A small worm gearbox rides on its output shaft and would turn with it; something has to hold it to the housing and keep its input in line with a motor above.

With the output axis as datum, the gearbox's flat face has a 60 mm pilot standing 2.5 mm proud, four M6 threads at 45° on a 75 mm circle, and two 6 mm dowels on that circle, left and right. Straight up, the housing has a 36 mm post centred at 72 mm. It has an M8 thread at 64 mm and a 6 mm dowel at 80 mm, and its face stands 3 mm beyond the gearbox's. The output torque reaches 40 N m, in both directions, in a dry room. Bearings alone must set the shaft's position. Yearly need: 200.

Gearbox face and post face are 3 mm apart, so a flat 3 mm plate joins them with no bend. It is laser-cut from DC01: a 92 mm ring round the pilot, with a 24 mm tongue up to the post.

The dowels do the locating, so their seats are milled in one set-up after the laser. One gearbox dowel has a round hole. The other has a slot 1 mm longer than the dowel, pointing at the first, which takes up the error in their distance. The post's dowel sits in a 9 mm slot that runs radially. It stops rotation but lets the gearbox follow its shaft, so clamping the plate doesn't strain the bearings.

At 80 mm the torque puts 40 / 0.08 = 500 N on that dowel, or 28 MPa on the plate's edge. The screws pass through clearance holes and only clamp. The ring's hole is 60.4 mm, clear of the pilot, because the dowels already centre the plate.

CAD program (CadQuery, mm):

```python
"""Torque arm."""

import cadquery as cq

CLEAR = {2: 2.4, 3: 3.4, 4: 4.5, 5: 5.5, 6: 6.6, 8: 9, 10: 11, 12: 13.5}
SLIP = 0.03
SLOT_TRAVEL = 1  # of two dowels, one centres a piece and the other only clocks it, in a slot that is so much longer than the dowel is thick
GEARBOX_BODY = (121.5, 100, 71)
GEARBOX_PILOT = 60
GEARBOX_CIRCLE = 75
TORQUE_ARM = (92, 24)
TORQUE_ARM_THICK = 3
TORQUE_SCREW, POST_DOWEL = (0, 64), (0, 80)  # M8
TORQUE_DOWEL = (6, 16)
TORQUE_SLOT = 9


def torque_arm_blank():
    reach = POST_DOWEL[1]
    base = cq.Workplane("XY", origin=(0, 0, GEARBOX_BODY[2] / 2))
    return (
        base.circle(TORQUE_ARM[0] / 2)
        .extrude(TORQUE_ARM_THICK)
        .union(
            base.center(0, reach / 2)
            .slot2D(reach + TORQUE_ARM[1], TORQUE_ARM[1], 90)
            .extrude(TORQUE_ARM_THICK)
        )
        .faces(">Z")
        .workplane(origin=(0, 0, 0))
        .hole(GEARBOX_PILOT + 0.4)
        .faces(">Z")
        .workplane(origin=(0, 0, 0))
        .polarArray(GEARBOX_CIRCLE / 2, 45, 360, 4)
        .hole(CLEAR[6])
        .faces(">Z")
        .workplane(origin=(0, 0, 0))
        .pushPoints([TORQUE_SCREW])
        .hole(CLEAR[8])
    )


result = (
    torque_arm_blank()
    .faces(">Z")
    .workplane(origin=(0, 0, 0))
    .pushPoints([(GEARBOX_CIRCLE / 2, 0)])
    .hole(TORQUE_DOWEL[0])
    # The slot for the second of two dowels. It points at the first, so it takes up the error in their distance.
    .faces(">Z")
    .workplane(origin=(0, 0, 0))
    .pushPoints([(-GEARBOX_CIRCLE / 2, 0)])
    .slot2D(TORQUE_DOWEL[0] + SLOT_TRAVEL, TORQUE_DOWEL[0] + SLIP)
    .cutThruAll()
    .faces(">Z")
    .workplane(origin=(0, 0, 0))
    .pushPoints([POST_DOWEL])
    .slot2D(TORQUE_SLOT, TORQUE_DOWEL[0] + SLIP, 90)
    .cutThruAll()
)
```
